When power fails, a spring-applied brake in three joints of a desktop robot must hold 0.10 N m on the motor shaft, and this is its moving part, 1,200 a year. Distances count back from the face of a ring magnet with poles of 15 to 18.8 and 25.9 to 27.5 mm across: three springs of 5.4 N push at 8.45 mm radius, three dogs 3 mm wide stand 1 mm high between them and reach out to 9.3 mm, and the friction cone on the shaft, at 30° to the axis, grows from 11.67 mm radius at 1.2 to 12.25 at 2.2. The magnet pulls the part back through a stroke of 0.2 mm; a ball bearing 15 mm across stands out of the magnet's middle to 2.1, a winding leaves 28.1 mm across, the motor's core begins at 2.2, and two 0.5 mm wires have to pass the rim in line with a dog.

Mild steel closes the magnet's circuit, so the armature is DC01. A laser cuts the outline, a lathe cuts the cone, and the flat face is ground, because every hundredth of air gap costs pull. Nickel keeps rust off.

The ring is 27.5 mm across, as wide as the outer pole. It is 0.8 mm thick over the inner pole and 1.7 at the rim, which stays 0.3 clear of the motor's core with the brake applied.

Inside the rim is a hollow cone that matches the one on the shaft. With a friction of 0.4 it gives 0.4 x 16.2 N x 11.9 mm / sin 30° = 0.15 N m, half as much again as needed.

Three notches 3.2 mm wide slide on the dogs, with 0.1 on each side. They centre the part and take its torque, about 6 N each. A half-round notch of 1 mm radius in the rim lets the wires past.

The model, in OpenSCAD:

```openscad
/*
Small brake armature, drawn with the brake applied.

z = 0 is the joint drive's mounting face; the magnet's face lies at z = -28.9, and distances back from it run toward -z.
*/

$fn = 96;
eps = 0.01;

LEAD = 0.3;  // radius at the corners of the dogs' notches
CLAMP = 2.5;
WEB = 1.5;  // end plates, lid and bearing shoulder
CARRIER_T = 1.2;
GEAR_GAP = 0.2;
POLE_H = 3.4;
OUTER_POLE_W = 0.8;
BRAKE_GAP = 0.2;  // its stroke
ARMATURE_T = 0.8;  // its plate
ARMATURE_H = 1.7;  // its rim with the hollow cone
DOGS = 3;
DOG_W = 3;
DOG_L = 1.8;
DOG_PLAY = 0.2;
CONE_ANGLE = 30;
LINING_T = 1;
WEAR_ROOM = 0.2;
BRAKE_SLOT_ANGLE = 120;
BRAKE_NOTCH = 2;

// The small joint drive
gap_d = 25.5;  // stator's inner diameter
bearing_w = 8;
stages = [4.2, 2.5, 2];  // planetary, from the output back to the motor: face width
brake = [15, 1.9, 15.6];  // bore and width of its inner pole, the armature's bore

gear_length = stages[0] + stages[1] + stages[2] + len(stages) * (CARRIER_T + 2 * GEAR_GAP);
bearing_back = -CLAMP - bearing_w;
gear_front = bearing_back - WEB;
gear_back = gear_front - gear_length;
pole_face = gear_back - POLE_H;
armature_back = pole_face - BRAKE_GAP - ARMATURE_T;
lining_front = armature_back - WEAR_ROOM;
lining_d = gap_d - 1;  // it passes the stator with the rotor
brake_d = gap_d + 0.4 + 2 * OUTER_POLE_W;

bore = brake[2] / 2;
face = pole_face - BRAKE_GAP;
rim = face - ARMATURE_H;

// The radius of the brake's cone at a height.
function cone_r(z) = lining_d / 2 - (z - lining_front + LINING_T) * tan(CONE_ANGLE);

// The bore with the dogs' notches, all corners rounded.
module dog_bore() {
    notch_w = DOG_W + DOG_PLAY;
    offset(r = LEAD) offset(r = -2 * LEAD) offset(delta = LEAD)
        union() {
            circle(bore);
            for (k = [0 : DOGS - 1])
                rotate(360 * k / DOGS)
                    translate([0, -notch_w / 2])
                        square([brake[0] / 2 + DOG_L + DOG_PLAY, notch_w]);
        }
}

module outline() {
    difference() {
        circle(brake_d / 2);
        dog_bore();
        rotate(BRAKE_SLOT_ANGLE)
            translate([brake_d / 2, 0])
                circle(BRAKE_NOTCH / 2);  // for the coil's leads
    }
}

module armature() {
    difference() {
        translate([0, 0, rim])
            linear_extrude(ARMATURE_H)
                outline();
        translate([0, 0, rim - eps])
            cylinder(h = armature_back - rim + eps, r1 = cone_r(rim - eps), r2 = cone_r(armature_back));
    }
}

armature();
```
